Design the output shaft of a pneumatic rotary unit: two racks (module 2, 20 degrees), their datum lines 16.6 mm either side of the axis, each push it with 1,005 N through half a turn. Measured backward from the housing's front face, 25 mm bearings sit at -4 to 8 and 39 to 51 mm, an output flange at -11 to -4, and the racks' middle at 23.5; a fixed sleeve with O-rings surrounds the rear end and supplies air at 58.1, 63.7, 69.3 and 74.9 mm. The four air lines must leave separately at the front end, 4 mm ahead of the flange, and four 3 mm sensor leads pass through the middle and twist there; 200 a year.

Everything has to fit inside a 25 mm journal. A 9 mm bore takes the leads, and four 4.2 mm passages stand round it on a 12 mm square. This leaves 1.9 mm of wall to the bore and 1.4 mm under the circlip grooves. The shaft is 99.5 mm long, so the passages are drilled from both ends, about 50 mm each way, and plugged at the rear.

Sixteen teeth with a profile shift of 0.3 avoid undercutting, and put the roots at 14.1 mm radius, just clear of the 28 mm shoulders beside them. The hob can run out there.

The seal land is 24.9 mm, smaller than the journal, so the rear bearing slides over it. The side holes have lead-ins, because O-rings pass across them at assembly. The shaft is turned from 16MnCr5, drilled, hobbed, case hardened from the teeth over the seal land, and ground in one holding.

The part in FreeCAD (millimetres):

```python
"""Pinion. Hollow pinion shaft with four air passages; z runs backward along its axis from the housing's front face."""

import FreeCAD as App
import Part
from FreeCAD import Vector
from math import acos, cos, degrees, pi, radians, sin, tan

BOTH = (1, -1)
UP = Vector(0, 0, 1)
DOWN = Vector(0, 0, -1)
EDGE = 0.3  # lead-in of small seats
LEAD = 0.5  # lead-in of bearing seats, spigots and shaft ends


def polar(radius, angle):
    return Vector(radius * cos(radians(angle)), radius * sin(radians(angle)), 0)


COLLAR_H = 4
BORE_Y = 23.5
MODULE, TEETH, SHIFT, PRESSURE_ANGLE, BACKLASH, FACE_W = 2, 16, 0.3, 20, 0.06, 24
PITCH_R = MODULE * TEETH / 2
TIP_R, ROOT_R = PITCH_R + MODULE * (1 + SHIFT), PITCH_R - MODULE * (1.25 - SHIFT)
SHAFT_D = 25
BEARING_W = 12
FRONT_SHOULDER = BEARING_W - COLLAR_H
REAR_SHOULDER = 2 * BORE_Y - FRONT_SHOULDER
REAR_BEARING_END = REAR_SHOULDER + BEARING_W
JOURNAL_D = SHAFT_D + 0.01
FLANGE_FACE = -11
PINION_FRONT, PINION_REAR, NOSE_D, FLANGE_SEAT_D, LAND_D, SHOULDER_D, CABLE_BORE_D = -15, 84.5, 24.9, 24.98, 24.9, 28, 9
CLIP_GROOVE_W = 1.3
CLIP_GROOVE_D = 23.9
LAND_START = REAR_BEARING_END + 3
KEY_W = 6
KEY_L = 7
KEY_FLOOR = 9
FIRST_SEAL, SEAL_PITCH = 55.3, 5.6  # rotary air feed-through
ROTARY_SEALS = [FIRST_SEAL + k * SEAL_PITCH for k in range(5)]
AIR_RINGS = [y + SEAL_PITCH / 2 for y in ROTARY_SEALS[:-1]]
PASSAGE_XY = 6
PASSAGES = [(s * PASSAGE_XY, t * PASSAGE_XY) for t in BOTH for s in BOTH]
PASSAGE_D = 4.2
PASSAGE_THREAD, PASSAGE_TAP = 5, 5.3


def pinion_profile(gear_r):
    """The half section of the pinion shaft from front to rear, with this radius under the teeth, and back along its bore."""
    nose, flange, seat, land, shoulder, clip, bore = [d / 2 for d in (NOSE_D, FLANGE_SEAT_D, JOURNAL_D, LAND_D, SHOULDER_D, CLIP_GROOVE_D, CABLE_BORE_D)]
    return [(nose - LEAD, PINION_FRONT), (nose, PINION_FRONT + LEAD),
            (nose, FLANGE_FACE - CLIP_GROOVE_W), (clip, FLANGE_FACE - CLIP_GROOVE_W), (clip, FLANGE_FACE), (nose, FLANGE_FACE),
            (flange, FLANGE_FACE + EDGE), (flange, -COLLAR_H - EDGE),
            (seat, -COLLAR_H), (seat, FRONT_SHOULDER), (shoulder, FRONT_SHOULDER),
            (shoulder, BORE_Y - FACE_W / 2), (gear_r, BORE_Y - FACE_W / 2), (gear_r, BORE_Y + FACE_W / 2), (shoulder, BORE_Y + FACE_W / 2),
            (shoulder, REAR_SHOULDER), (seat, REAR_SHOULDER),
            (seat, REAR_BEARING_END), (clip, REAR_BEARING_END), (clip, REAR_BEARING_END + CLIP_GROOVE_W), (seat, REAR_BEARING_END + CLIP_GROOVE_W),
            (seat, LAND_START - EDGE), (land, LAND_START), (land, PINION_REAR - 1), (land - LEAD, PINION_REAR),
            (bore + LEAD, PINION_REAR), (bore, PINION_REAR - LEAD), (bore, PINION_FRONT + EDGE), (bore + EDGE, PINION_FRONT)]


base_r = PITCH_R * cos(radians(PRESSURE_ANGLE))
thickness = MODULE * (pi / 2 + 2 * SHIFT * tan(radians(PRESSURE_ANGLE))) - BACKLASH


def involute(r):
    angle = acos(min(base_r / r, 1))
    return tan(angle) - angle


def on_flank(r, side):
    return polar(r, side * degrees(thickness / 2 / PITCH_R + involute(PITCH_R) - involute(r)))


def root_arc(start, end):
    """An arc that leaves the flank radially and ends at the root."""
    chord = end - start
    normal = Vector(-start.y, start.x, 0).normalize()
    radius = chord.dot(chord) / (2 * chord.dot(normal))
    centre = start + normal * radius
    middle = centre + ((start + end) * 0.5 - centre).normalize() * abs(radius)
    return Part.Arc(start, middle, end).toShape()


# Tooth
edges = [Part.Arc(on_flank(TIP_R, 1), Vector(TIP_R, 0, 0), on_flank(TIP_R, -1)).toShape()]
for side in BOTH:
    flank = Part.BSplineCurve()
    flank.interpolate([on_flank(base_r + (TIP_R - base_r) * (k / 5) ** 1.5, side) for k in range(6)])
    root = polar(ROOT_R, side * 0.96 * 180 / TEETH)
    edges += [flank.toShape(), root_arc(on_flank(base_r, side), root), Part.LineSegment(root, Vector(ROOT_R - 1, 0, 0)).toShape()]
tooth = Part.Face(Part.Wire(Part.sortEdges(edges)[0]))

# Shaft and teeth
points = [Vector(r, 0, z) for r, z in pinion_profile(ROOT_R + 0.01)]
shaft = Part.Face(Part.makePolygon(points + points[:1])).revolve(Vector(0, 0, 0), UP, 360)
teeth = []
for z in (BORE_Y - FACE_W / 2, BORE_Y):
    half = tooth.translated(Vector(0, 0, z)).extrude(Vector(0, 0, FACE_W / 2))
    teeth += [half.rotated(Vector(0, 0, 0), UP, k * 360 / TEETH) for k in range(TEETH)]
part = shaft.multiFuse(teeth).removeSplitter()

# Keyway, open at the front
key_start, key_end = PINION_FRONT - KEY_W, FLANGE_FACE + KEY_L
a = Vector(KEY_FLOOR, -KEY_W / 2, key_start)
b = Vector(KEY_FLOOR, -KEY_W / 2, key_end)
c = Vector(KEY_FLOOR, KEY_W / 2, key_end)
d = Vector(KEY_FLOOR, KEY_W / 2, key_start)
keyway = Part.Wire([
    Part.LineSegment(a, b).toShape(),
    Part.Arc(b, Vector(KEY_FLOOR, 0, key_end + KEY_W / 2), c).toShape(),
    Part.LineSegment(c, d).toShape(),
    Part.LineSegment(d, a).toShape(),
])
part = part.cut(Part.Face(keyway).extrude(Vector(KEY_W, 0, 0)))

# Air passages, tapped at the rear, and their feeds
for (x, y), z in zip(PASSAGES, AIR_RINGS):
    part = part.cut(Part.makeCylinder(PASSAGE_D / 2, PINION_REAR - PINION_FRONT, Vector(x, y, PINION_FRONT), UP))
    part = part.cut(Part.makeCylinder(PASSAGE_THREAD / 2, PASSAGE_TAP, Vector(x, y, PINION_REAR), DOWN))
    way = Vector(-x, -y, 0).normalize()
    mouth = Vector(0, 0, z) - way * (LAND_D / 2)
    feed_d, feed_depth, feed_sink = 2.8, 4, 3.6
    part = part.cut(Part.makeCylinder(feed_d / 2, feed_depth, mouth, way))
    part = part.cut(Part.makeCone(feed_sink / 2, feed_d / 2, (feed_sink - feed_d) / 2, mouth, way))

result = part
Part.show(result)
```
